Two flexible skins, sealed together, form a pair of air rooms under the platform of a finger-worn haptic device. As the rooms swell they shorten and pull on two knees, left and right. This is the lower skin, through which the air enters.

Origin at the middle of the crown that carries the strip; x toward the knees.
- Crown: a 3 mm wide flat, 14.6 mm long along y, with rounded shoulders. The strip leaves it downward at 13° to 34°.
- Two platform pillars, 3.2 mm thick, pass through at y = ±5.
- Air port in the crown: 0.9 mm, at the origin.
- A duct over the crown joins the rooms. It lies in a round groove of the crown along x, 0.9 mm in radius and 0.6 mm deep; the port opens in the groove's floor.
- On each side a strap, 10.8 mm wide, is joined on near the end. It turns round a nose that lies 19 to 23 mm down the slope, depending on the platform's height.

Pressure is up to 200 kPa. A strap may pull with 140 N, half of it in this skin. Thirty a year, and each must stay airtight.

I run one unbroken piece of cloth from strap to strap. The two rooms then pull against each other through it, and nothing has to grip their inner ends on the crown.

The cloth is nylon with a weldable coating on both faces, 0.3 mm thick, laser-cut flat. It takes its hollow shape only under air. Swollen, each room measures 14.1 × 17.4 mm and this skin bulges by 3.2 mm; a 2.5 mm seal runs along the sides. Flat, the rooms are sealed 16 × 21 mm, so the cloth is cut 26 mm wide, and 1.9 mm longer on each side than drawn.

The weakest section is over the crown, where two 3.4 mm pillar holes and the 0.9 mm port leave 14.7 mm of the swollen strip's 22.4 mm width. With 70 N that is 70 / (14.7 × 0.3) = 16 MPa, against about 67 for ordinary life-jacket cloth along its warp, which must run from knee to knee. But the strip overhangs the crown on both sides, and its edges may go slack there. That leaves 14.6 − 2 × 3.4 − 0.9 = 6.9 mm to carry the pull, at 70 / (6.9 × 0.3) = 34 MPa: half of what the cloth bears.

The port sits in the middle of the crown. The strip's pull presses the cloth onto the shoulders on either side, but not onto the flat between them, so round the port the glue alone keeps the air in. Each skin needs a leak test at 200 kPa once it is glued on.

CAD program (FreeCAD, mm):

```python
"""Ported skin. The lower skin is glued onto the crown round its port. Z = 0 is the platform's underside, 3.3 above the crown.
The links, folds, plates and grooved seat named below belong to the legs that carry the knees; here they only set the strip's slope and length."""

import FreeCAD as App
import Part
from FreeCAD import Vector
from math import asin, atan2, cos, degrees, radians, sin, sqrt

PLATE_T, FILM_T, OUTER_T = 0.4, 0.05, 0.8  # the upper links have a thicker outer plate
STACK = 2 * PLATE_T + FILM_T
LINK = 14.7
FOLD_X = 12.5  # base and top folds from the centre
POSE = 55
SEAT_T = 1.4
GROOVE_R = 0.75
GROOVE_WALL = 0.45
NOSE_R = 1
CHANNEL_H = 0.65
BASE_TOP = 33.5
CLOTH_T, SEAM_W = 0.3, 2.5  # the seal along each edge
ROOM_AT = 1.2
PILLOW = [(0, 14.1, 17.4, 4), (1.2, 12.2, 15.6, 4), (2.2, 9.2, 12.6, 3.6), (2.9, 5.8, 8.4, 2.6), (3.2, 3, 4.6, 1.3)]  # swollen: height, length, width, corner
SEAM_DOWN, CROWN_FLAT, CROWN_R, DUCT_D = 3, 1.5, 2, 1.2  # the seam over the crown, from the platform's underside and centre; the duct between the rooms
STRAP_FREE = 1.1
MANIFOLD_H = 5.8
MANIFOLD_PITCH = 10
PILLAR_D = 3.2
GLUE_PLAY = 0.1
PASSAGE_D = 0.9
BASE_FOLD_Z = BASE_TOP + STACK / 2
KNEE_X, KNEE_Z = FOLD_X + LINK * cos(radians(POSE)), BASE_FOLD_Z + LINK * sin(radians(POSE))
TOP_FOLD_Z = 2 * KNEE_Z - BASE_FOLD_Z
PLATFORM_Z = TOP_FOLD_Z + STACK / 2
KNEE_LIFT = STACK / 2 + SEAT_T + FILM_T / 2  # the knee fold lies so far inside the lower link
LOWER_SLOPE = POSE - degrees(asin(KNEE_LIFT / LINK))
KNEE_TURN = LOWER_SLOPE + POSE
EAR_MID = (FILM_T + OUTER_T) / 2  # the groove's centre lies in the middle of the outer plate, and its bottom is level with the seat's face
GROOVE_ALONG = (GROOVE_R - FILM_T / 2 - EAR_MID * cos(radians(KNEE_TURN))) / sin(radians(KNEE_TURN))
GROOVE_X = EAR_MID * sin(radians(KNEE_TURN)) - GROOVE_ALONG * cos(radians(KNEE_TURN))
NOSE_X, NOSE_Z = GROOVE_X - GROOVE_R - GROOVE_WALL + NOSE_R, CHANNEL_H - SEAT_T + NOSE_R  # the centre of the seat's nose
KNEE = App.Placement(Vector(KNEE_X, 0, KNEE_Z), App.Rotation(Vector(0, 1, 0), -LOWER_SLOPE))
SEAT = KNEE * App.Placement(Vector(0, 0, -FILM_T / 2), App.Rotation())
TO_NOSE = SEAT.multVec(Vector(NOSE_X, 0, NOSE_Z)) - Vector(CROWN_FLAT, 0, PLATFORM_Z - SEAM_DOWN - CROWN_R)
WRAP_R = NOSE_R + CHANNEL_H / 2
POUCH_SLOPE = degrees(atan2(-TO_NOSE.z, TO_NOSE.x) + asin((CROWN_R + WRAP_R) / TO_NOSE.Length))
POUCH_L = sqrt(TO_NOSE.Length**2 - (CROWN_R + WRAP_R) ** 2) - STRAP_FREE
POUCH = (App.Placement(Vector(CROWN_FLAT, 0, -SEAM_DOWN - CROWN_R), App.Rotation(Vector(0, 1, 0), POUCH_SLOPE))
         * App.Placement(Vector(0, 0, CROWN_R), App.Rotation()))  # its seam, from the platform's underside


def pair(x, pitch):
    return [(x, pitch / 2), (x, -pitch / 2)]


def crown_line(up, wing):
    """The edges from the left end of the strip, over the crown, to the right end, so far above the seam."""
    radius, half = CROWN_R + up, radians(POUCH_SLOPE / 2)
    right = [
        POUCH.multVec(Vector(wing, 0, up)),
        POUCH.multVec(Vector(0, 0, up)),
        Vector(CROWN_FLAT + radius * sin(half), 0, -SEAM_DOWN - CROWN_R + radius * cos(half)),
        Vector(CROWN_FLAT, 0, -SEAM_DOWN + up),
    ]
    left = [Vector(-p.x, 0, p.z) for p in right]
    return [
        Part.makeLine(left[0], left[1]),
        Part.Arc(left[1], left[2], left[3]).toShape(),
        Part.makeLine(left[3], right[3]),
        Part.Arc(right[3], right[2], right[1]).toShape(),
        Part.makeLine(right[1], right[0]),
    ]


def roof(up, thickness, width, wing):
    """A layer that lies so far above the seam, and runs so far down both pouches."""
    low, high = up - thickness / 2, up + thickness / 2
    ends = [POUCH.multVec(Vector(wing, 0, z)) for z in (high, low)]
    right_end = Part.makeLine(ends[0], ends[1])
    left_end = Part.makeLine(*[Vector(-p.x, 0, p.z) for p in reversed(ends)])
    section = Part.Wire([*crown_line(high, wing), right_end, *reversed(crown_line(low, wing)), left_end])
    section.translate(Vector(0, -width / 2, 0))
    return Part.Face(section).extrude(Vector(0, width, 0))


def duct(diameter, wing=ROOM_AT + SEAM_W):
    """It joins the two rooms, over the crown, and runs so far down both pouches."""
    edges = crown_line(0, wing)
    start, bend = [v.Point for v in edges[0].Vertexes]
    profile = Part.Wire(Part.makeCircle(diameter / 2, start, bend - start))
    return Part.Wire(edges).makePipeShell([profile], True, False)


def rounded_rectangle(x, z, length, width, corner):
    """Its wire, centred on (x, 0, z)."""
    dx, dy = length / 2 - corner, width / 2 - corner
    corners = [(dx, dy, 0), (-dx, dy, 90), (-dx, -dy, 180), (dx, -dy, 270)]
    arcs = [Part.makeCircle(corner, Vector(x + cx, cy, z), Vector(0, 0, 1), angle, angle + 90) for cx, cy, angle in corners]
    lines = [Part.makeLine(arcs[i - 1].Vertexes[-1].Point, arcs[i].Vertexes[0].Point) for i in range(4)]
    return Part.Wire([edge for line_arc in zip(lines, arcs) for edge in line_arc])


def pillows(side, cloth):
    """The upper (1) or lower (-1) halves of both swollen rooms, with so much cloth round them."""
    sections = [rounded_rectangle(ROOM_AT + PILLOW[0][1] / 2, side * (height + cloth), length + cloth, width + cloth, corner + cloth / 2)
                for height, length, width, corner in PILLOW]
    pillow = Part.makeLoft(sections, True, False, False, 8)
    turns = [App.Placement(Vector(), App.Rotation(Vector(0, 0, 1), turn)) for turn in (0, 180)]
    return [pillow.transformed((turn * POUCH).toMatrix()) for turn in turns]


POUCH_W = PILLOW[0][2] + 2 * SEAM_W
PILLARS, PILLAR_HOLE_D = pair(0, MANIFOLD_PITCH), PILLAR_D + 2 * GLUE_PLAY
side = -1

# drawn swollen, with no puckers in the rim
part = duct(DUCT_D + 2 * CLOTH_T)
part = part.cut(roof(-side * DUCT_D / 2, DUCT_D, POUCH_W, POUCH_L))
part = part.fuse(roof(side * CLOTH_T / 2, CLOTH_T, POUCH_W, POUCH_L)).removeSplitter()
part = part.fuse(pillows(side, CLOTH_T)).removeSplitter()
for pillow in pillows(side, 0):
    part = part.cut(pillow)
part = part.cut(duct(DUCT_D))
for x, y in PILLARS:
    part = part.cut(Part.makeCylinder(PILLAR_HOLE_D / 2, 2 * MANIFOLD_H, Vector(x, y, -MANIFOLD_H)))
part = part.cut(Part.makeCylinder(PASSAGE_D / 2, 2 * MANIFOLD_H, Vector(0, 0, -MANIFOLD_H)))

result = part.removeSplitter()
Part.show(result)
```
